Piston for a double-acting air cylinder of 10 mm bore, worked at 0.06 to 0.7 MPa, 10,000 a year. Distances run rearward from its front face.
- Rod: an M3 stub reaches 4.5 mm in. A sleeve 4.85 mm across bears on the front face round it, clamped at 0.25 N m. The piston must offer a grip for that.
- Beside the sleeve, a soft washer presses on the front face out to 8.7 mm diameter.
- Seal: one soft double-acting ring, 6.8 inside, 10.2 outside and 1.5 wide when free, to be squeezed by about an eighth.
- At the rear stop, a bumper 7.5 mm across is met at 7.5 mm, with up to 180 N.
- In that position a 2 mm air hole in the bore's wall lies at 3.75 to 5.75 mm. The seal must not reach it, and air must enter freely.
- No air may leak along the thread. A bush elsewhere guides the rod.

Light, round and needed with one true face: turned from 6061-T6 bar in one chucking, with the front face outward.

The head is 9.7 across and 4 long. It floats on its seal with 0.15 a side, since the rod is guided elsewhere. The groove, 7.0 across at its root and 2 wide, lies from 1 to 3, short of the air hole. It squeezes the ring from 1.7 to 1.5, or 12%, which keeps friction low at 0.06 MPa.

Behind the head a hub 7.5 across runs on to 7.5. It matches the bumper, and leaves a ring 1.25 wide through which air from the hole reaches the piston. A collet grips it during tightening.

The M3 thread is 5.3 deep and blind, so the leak path along it ends in metal. The drill's point leaves about 0.9 at the hub's end.

CAD program (build123d, mm):

```python
"""Piston."""

import math
from build123d import *

BORE = 10
M2 = 2
M3 = 3
M4 = 4
M5 = 5
TAP_DRILL = {M2: 1.6, M3: 2.5, M4: 3.3, M5: 4.2}
DRILL_POINT = 140  # carbide drills
MOUTH = 0.2  # chamfer at the mouth of a hole
LEAD_IN = 0.3  # chamfer on what is put into something
BUMPER_D = 7.5
PISTON_D, PISTON_L = BORE - 0.3, 4  # it floats on its seal; the rod's bush guides it
HUB_D, HUB_L = BUMPER_D, 3.5
PISTON_GROOVE_D, PISTON_GROOVE_W = 7, 2
PISTON_THREAD, PISTON_DRILLED = 5.3, 6.1  # blind, so that no air passes the seal along the thread
UP = (Align.CENTER, Align.CENTER, Align.MIN)


def point_length(d):
    """Height of a drill's point."""
    return d / 2 / math.tan(math.radians(DRILL_POINT / 2))


def hole(*steps, mouth=0.0, pointed=True):
    """The room of a stepped hole that goes down from z = 0; steps are (diameter, depth)."""
    outline, top = [(0, 0), (steps[0][0] / 2 + mouth, 0)], mouth
    for d, depth in steps:
        outline += [(d / 2, -top), (d / 2, -depth)]
        top = depth
    outline.append((0, -top - pointed * point_length(steps[-1][0])))
    with BuildPart(mode=Mode.PRIVATE) as room:
        with BuildSketch(Plane.XZ):
            Polygon(*dict.fromkeys(outline), align=None)
        revolve(axis=Axis.Z)
    return room.part


def on(points, outward):
    """Planes at points of a face, with z out of the metal."""
    return [Plane(origin=p, z_dir=outward).location for p in points]


def circles(part, radius, z=None):
    """The round edges of that radius on a turned piece, at one height or at all."""
    return [e for e in part.edges().filter_by(GeomType.CIRCLE) if abs(e.radius - radius) < 1e-4 and (z is None or abs(e.arc_center.Z - z) < 1e-4)]


with BuildPart() as piston:
    Cylinder(PISTON_D / 2, PISTON_L, align=UP)
    Cylinder(HUB_D / 2, PISTON_L + HUB_L, align=UP)
    chamfer(circles(piston, PISTON_D / 2), LEAD_IN)
    chamfer(circles(piston, HUB_D / 2, PISTON_L + HUB_L), MOUTH)
    with BuildSketch(Plane.XZ):  # the seal's groove
        with Locations((PISTON_GROOVE_D / 2, PISTON_L / 2)):
            Rectangle(BORE, PISTON_GROOVE_W, align=(Align.MIN, Align.CENTER))
    revolve(axis=Axis.Z, mode=Mode.SUBTRACT)
    with Locations(on([(0, 0, 0)], (0, 0, -1))):
        add(hole((M3, PISTON_THREAD), (TAP_DRILL[M3], PISTON_DRILLED), mouth=MOUTH), mode=Mode.SUBTRACT)

result = piston.part
```
